- Lines the round hole in an aircraft's belly through which a stabilised camera hangs.
- Datum: the camera's vertical axis, at the top face of its turning head; heights are measured down.
- Head: 86 mm across, from 0 to 27 mm down. It turns 150° each way and hangs on rubber, so it needs 2 mm free all round.
- On the head's sides: the fork's two arms, which carry the camera and move with the head. Their tops lie 17.5 mm down and, with their covers, reach 54 mm out from the axis there.
- Belly skin: 1.2 mm thick, with a 96.3 mm hole on the axis and a glued seam across it fore and aft. Since the belly curves, the hole's edge lies between 7 and 16 mm down.
- No load but the airstream and stray knocks.
- Dust, sun, 0 to 40 °C. 200 a year.

A bare hole in a 1.2 mm skin would have a sharp, wavy edge, cut through by the seam. A plain ring glued into it makes the edge round and ties the two sides of the seam.

The hole and the head leave 5 mm between them. I split that evenly: the ring is 96 mm outside and 91 inside, so its wall is 2.5 mm and the head keeps 2.5 mm all round, more than the 2 it needs. The gap stays plain, since a rubbing seal would drag on the camera's motor.

The edge of the skin wanders over 9 mm of height, so the ring is 16.5 mm tall, from level with the head's top to just below the lowest skin. It meets the skin all the way round. I print it in ASA for the sun, standing on its end, with no support.

The arms pass under the ring, and on their rubber they need 2 mm there too. With their tops 17.5 mm down they would have only 17.5 - 16.5 = 1 mm. So I ask the fork's designer to end the arms and their covers 1 mm lower, 18.5 mm down, before any are made, and I draw the ring to suit: 18.5 - 16.5 = 2 mm. I don't shorten the ring instead, as it would end 15.5 mm down and no longer cover the lowest skin, at 16.

The model, in OpenSCAD:

```openscad
// Gimbal collar. Lines the hole in the belly; the fork's head turns in it with a plain gap all round.
//
// z points up from the centre of the camera ball; the head's top face, the brief's datum, is at z = 70.

$fn = 180;

cheek_top = 51.5;  // top of the fork's arms and covers, 18.5 below the datum as asked of their designer; the ring ends 2 above it
head_d = 86;
head_z = [43, 70];
collar_d = 96;

eps = 0.01;

translate([0, 0, cheek_top + 2])
    difference() {
        height = head_z[1] - cheek_top - 2;
        cylinder(h = height, d = collar_d);
        translate([0, 0, -eps])
            cylinder(h = height + 2 * eps, r = head_d / 2 + 2.5);
    }
```
